Two of these plates stand out from the front of a robot's chassis, one on each side, and carry a floor-measuring wheel between them and a gas spring each. Four a year.

Datum: the floor under the drive axle, x forward, z up.
- Chassis wall: 4 mm steel, ending at x 265, from z 55 to 245. The plate lies on its inner face.
- Axle: 20 mm thick, it passes through both chassis walls at x 235, z 96, and the plate must clear it.
- Three cross bars, 12 mm thick with M6 threads in their ends, join the two plates: at x 276, z 68 (the measuring arm's pivot), x 440, z 140, and x 440, z 232.
- Gas spring: an M8 ball stud at x 400, z 90, its ball 15 mm inboard of the plate. It pushes mostly downward, with up to 750 N.
- A hinged bed above comes down to z 255.

Keep 45 mm off the floor. Splashes and knocks are normal.

Everything here lies in one plane, so the part is a flat laser-cut plate of 4 mm S235, welded where it laps 33 mm onto the chassis wall. One drawing serves both sides.

The body runs from z 124 to 246. An ear hangs down to the gas spring's stud and a leg to the pivot. The ear is the critical place, because the ball stands 17 mm from the plate's middle: 750 N x 17 mm = 12.8 N m bends it sideways. Through the stud's hole 38 mm of width is left, which gives about 126 MPa. The ear widens upward, and the bar at z 140 ties it to the other plate just above.

A window of 72 x 74 mm lightens the part. The strips above and below it stay 24 mm deep and see some 45 MPa. Twelve 8 mm holes perforate the front. The leg stops at z 55, level with the chassis.

The part in CadQuery (millimetres):

```python
"""Sensor plate. Its ear takes a gas spring, and its leg the odometer's pivot."""

import cadquery as cq

SHEET = 4
CLEAR = {3: 3.4, 4: 4.5, 5: 5.5, 6: 6.6, 8: 9, 10: 11}  # ISO 273 clearance holes
FLOOR_Z = 55
ODO_PIVOT = (276, 68)
ODO_BRACE = (440, 232)
ODO_ANCHOR = (440, 140)
GAS_FOOT = (400, 90)


def side_view(y, x=0, z=0):
    """The workplane at y, drawn in x and z; it extrudes toward -y."""
    return cq.Workplane("XZ", origin=(x, y, z))


def outline(*corners):
    """A plate through corners (x, z, radius)."""
    body = side_view(SHEET).polyline([c[:2] for c in corners]).close().extrude(SHEET)
    for x, z, radius in corners:
        body = body.edges(cq.selectors.NearestToPointSelector((x, SHEET / 2, z))).fillet(radius)
    return body


(ear, ear_z), leg, low = GAS_FOOT, ODO_PIVOT[0], 124
plate = outline(
    (232, low, 6), (leg - 24, low, 8), (leg - 20, FLOOR_Z, 10), (leg + 14, FLOOR_Z, 12),
    (leg + 30, low, 20), (ear - 50, low, 30), (ear - 14, ear_z - 16, 14), (ear + 14, ear_z - 16, 14),
    (ear + 36, low, 10), (454, low, 10), (454, 246, 10), (232, 246, 6),
)
window = side_view(SHEET, 314, 185).rect(72, 74).extrude(SHEET).edges("|Y").fillet(16)

result = (
    plate
    .pushPoints([ODO_PIVOT, ODO_BRACE, ODO_ANCHOR]).circle(CLEAR[6] / 2).cutBlind(SHEET)
    .pushPoints([GAS_FOOT]).circle(8.5 / 2).cutBlind(SHEET)
    .cut(window)
    .cut(side_view(SHEET, 395, 185).rarray(22, 24, 3, 4).circle(4).extrude(SHEET))
)
```
